A three-core ribbon lead, 3.6 x 1.2 mm, leaves a servo through its end wall. This part holds it there and stops it from kinking at the wall.
- Datum: the lead's axis at the wall's outer face.
- The wall is 1.0 mm thick. Its notch is 4.8 mm wide and runs from 1.4 mm below the axis to 1.2 mm above.
- The notch is open below until a flat cover closes it, so the part goes in from below.
- A 20 N tug on the lead, in or out, must not reach the soldered ends.
- Outside, stay within 6.5 mm of the wall, under the mounting ear. The servo is pushed through a tight panel opening, so what stands out must give way.
- Vibration and dust; 100,000 a year.

TPE suits this: it bends with the lead, grips it and gives way in the panel opening. It is injection moulded, with a side core for the lead's passage.

A groove holds the part in the wall. The neck is 4.8 mm wide and 1.05 mm long, between a 6.2 x 3.5 mm flange outside and an equal keeper inside. Both overlap the notch by 0.7 mm on each side, so a tug either way meets a shoulder. The neck is 2.8 mm high in a 2.6 mm notch, and the closed cover squeezes it by 0.2 mm.

The passage is 3.45 x 1.05 mm, 0.15 mm tight on the ribbon both ways. Whether that grip holds 20 N has to be tested.

Outside, a nose 3.9 mm long tapers from 5.4 x 2.6 to 5.1 x 2.2 mm and spreads the bend. The whole stands out 5.1 mm, with rounded edges.

The model, in FreeCAD:

```python
"""Strain relief. Origin on the lead's axis at the outer face of the end wall; the nose points to -X."""

import math

import FreeCAD as App
import Part
from FreeCAD import Vector

WALL = 1
EDGE_R = 0.3
LOW_SEAM = 3.4
LEAD_Z = 4.8
LEAD_D = 1.2
FLANGE, FLANGE_T = (6.2, 3.5), 1.2
NOSE_ROOT, NOSE_TIP, NOSE_L, NOSE_R = (5.4, 2.6), (5.1, 2.2), 3.9, 0.18
NOTCH_W, NOTCH_TOP, KEEPER_T = 4.8, 6, 1.2
LEAD_GRIP, NECK_SQUEEZE = 0.15, 0.2  # the relief is tight on the ribbon, and the closed case squeezes its neck


def rounded_rectangle(x, width, height, r):
    y, z = width / 2, height / 2
    k = r * (1 - math.sqrt(0.5))
    curves = [
        Part.LineSegment(Vector(x, r - y, -z), Vector(x, y - r, -z)),
        Part.Arc(Vector(x, y - r, -z), Vector(x, y - k, k - z), Vector(x, y, r - z)),
        Part.LineSegment(Vector(x, y, r - z), Vector(x, y, z - r)),
        Part.Arc(Vector(x, y, z - r), Vector(x, y - k, z - k), Vector(x, y - r, z)),
        Part.LineSegment(Vector(x, y - r, z), Vector(x, r - y, z)),
        Part.Arc(Vector(x, r - y, z), Vector(x, k - y, z - k), Vector(x, -y, z - r)),
        Part.LineSegment(Vector(x, -y, z - r), Vector(x, -y, r - z)),
        Part.Arc(Vector(x, -y, r - z), Vector(x, k - y, k - z), Vector(x, r - y, -z)),
    ]
    return Part.Wire([c.toShape() for c in curves])


def lead_passage(x):
    y, r = (3 * LEAD_D - LEAD_GRIP) / 2, (LEAD_D - LEAD_GRIP) / 2
    curves = [
        Part.LineSegment(Vector(x, r - y, -r), Vector(x, y - r, -r)),
        Part.Arc(Vector(x, y - r, -r), Vector(x, y, 0), Vector(x, y - r, r)),
        Part.LineSegment(Vector(x, y - r, r), Vector(x, r - y, r)),
        Part.Arc(Vector(x, r - y, r), Vector(x, -y, 0), Vector(x, r - y, -r)),
    ]
    return Part.Face(Part.Wire([c.toShape() for c in curves]))


neck_l, neck_h, neck_z = WALL + 0.05, NOTCH_TOP - LOW_SEAM + NECK_SQUEEZE, (NOTCH_TOP + LOW_SEAM) / 2 - LEAD_Z

flange = Part.Face(rounded_rectangle(0, *FLANGE, EDGE_R + 0.1)).extrude(Vector(-FLANGE_T, 0, 0))
flange = flange.makeFillet(NOSE_R, [e for e in flange.Edges if e.CenterOfMass.x < -FLANGE_T + 0.001])

nose = Part.makeLoft([
    rounded_rectangle(-FLANGE_T, *NOSE_ROOT, EDGE_R),
    rounded_rectangle(-FLANGE_T - NOSE_L, *NOSE_TIP, EDGE_R),
], True)
relief = flange.fuse(nose)


def on_tip(edge):
    return edge.CenterOfMass.x < -FLANGE_T - NOSE_L + 0.001


def on_root(edge):
    c = edge.CenterOfMass
    return (abs(c.x + FLANGE_T) < 0.001
            and abs(c.y) < NOSE_ROOT[0] / 2 + 0.01
            and abs(c.z) < NOSE_ROOT[1] / 2 + 0.01)


relief = relief.makeFillet(NOSE_R, [e for e in relief.Edges if on_tip(e) or on_root(e)])

# The neck lies in the notch, and the keeper behind the wall
neck = Part.makeBox(neck_l, NOTCH_W, neck_h, Vector(0, -NOTCH_W / 2, neck_z - neck_h / 2))
keeper = Part.makeBox(KEEPER_T, *FLANGE, Vector(neck_l, -FLANGE[0] / 2, LOW_SEAM - LEAD_Z))
relief = relief.multiFuse([neck, keeper])

result = relief.cut(lead_passage(-2 * NOSE_L).extrude(Vector(4 * NOSE_L, 0, 0)))
Part.show(result)
```
